At each end of a quadcopter's obstacle-sensing head, a 3 mm infrared lamp looks out through a flat face where the head's two halves meet. The window covers that face without dimming the lamp's 940 nm light. Measured from the lamp's axis at the face, the lamp's dome begins 0.7 mm out and ends 2.1 mm out; the face reaches 6.5 mm up and down, and is at least 23.2 mm wide up to 3.9 mm from the axis and 18.4 mm at top and bottom. Two go on each craft, 400,000 a year, and they must survive knocks.

Part of the lamp's light leaves sideways from its dome, inside the thickness of any plate around it that is thicker than 0.7 mm. An opaque plate of such thickness would cut that light off, so the window is moulded from infrared-clear polycarbonate, which is also tough enough for knocks.

It is an eight-sided plate, 1.8 mm thick, with its back edge at least 0.3 mm inside the outline of the face so that it never overhangs. It bridges the joint between the two halves and is glued to the upper one. The outer edges slope in by about 1.8 mm over the last 0.8 mm of thickness, which leaves no sharp rim to catch.

A 3.15 mm hole passes the lamp, and its 110° countersink, 4.8 mm wide, opens the way for the beam. The dome's tip stands 0.3 mm in front of the plate. The shape is the same turned end for end, so one tool serves both ends of the head.

The part in FreeCAD (millimetres):

```python
"""Turret window, lying on its back: from the lamp's axis at the face, +z points out of the head and x runs up and down it."""

import math
import FreeCAD as App
import Part
from FreeCAD import Vector

HEAD_SEAM = 58.5
HEAD_TOP = 65
HEAD_HALF = 11.8
HEAD_FLAT = 9.2
HEAD_BEVEL = 2.6
WINDOW_THICK = 1.8
EMITTER_D = 3


def inset(points, by):
    """A polygon moved inward."""
    turn = math.copysign(1, sum(a[0] * b[1] - b[0] * a[1] for a, b in zip(points, points[1:] + points[:1])))
    moved = []
    for before, here, after in zip(points[-1:] + points[:-1], points, points[1:] + points[:1]):
        a = Vector(here[0] - before[0], here[1] - before[1], 0).normalize()
        b = Vector(after[0] - here[0], after[1] - here[1], 0).normalize()
        step = Vector(-a.y - b.y, a.x + b.x, 0) * (turn * by / (1 + a.dot(b)))
        moved.append((here[0] + step.x, here[1] + step.y))
    return moved


def whole(half):
    """An outline from its half on the +y side."""
    return half + [(x, -y) for x, y in reversed(half) if y]


def ring(points, z):
    return Part.makePolygon([Vector(x, y, z) for x, y in points + points[:1]])


def stack(*outlines):
    return Part.makeLoft(list(outlines), True, True)


height = HEAD_TOP - HEAD_SEAM
outline = whole([(-height, HEAD_FLAT), (HEAD_BEVEL - height, HEAD_HALF - 0.2), (height - HEAD_BEVEL, HEAD_HALF - 0.2), (height, HEAD_FLAT)])
window = stack(ring(inset(outline, 0.3), 0), ring(inset(outline, 0.4), 1), ring(inset(outline, 2.2), WINDOW_THICK))

hole = Part.makeCylinder((EMITTER_D + 0.15) / 2, WINDOW_THICK + 2, Vector(0, 0, -1))
sink_depth = 2.4 / math.tan(math.radians(110 / 2))
sink = Part.makeCone(0, 2.4, sink_depth, Vector(0, 0, WINDOW_THICK - sink_depth))
window = window.cut(hole).cut(sink)

result = window
Part.show(result)
```
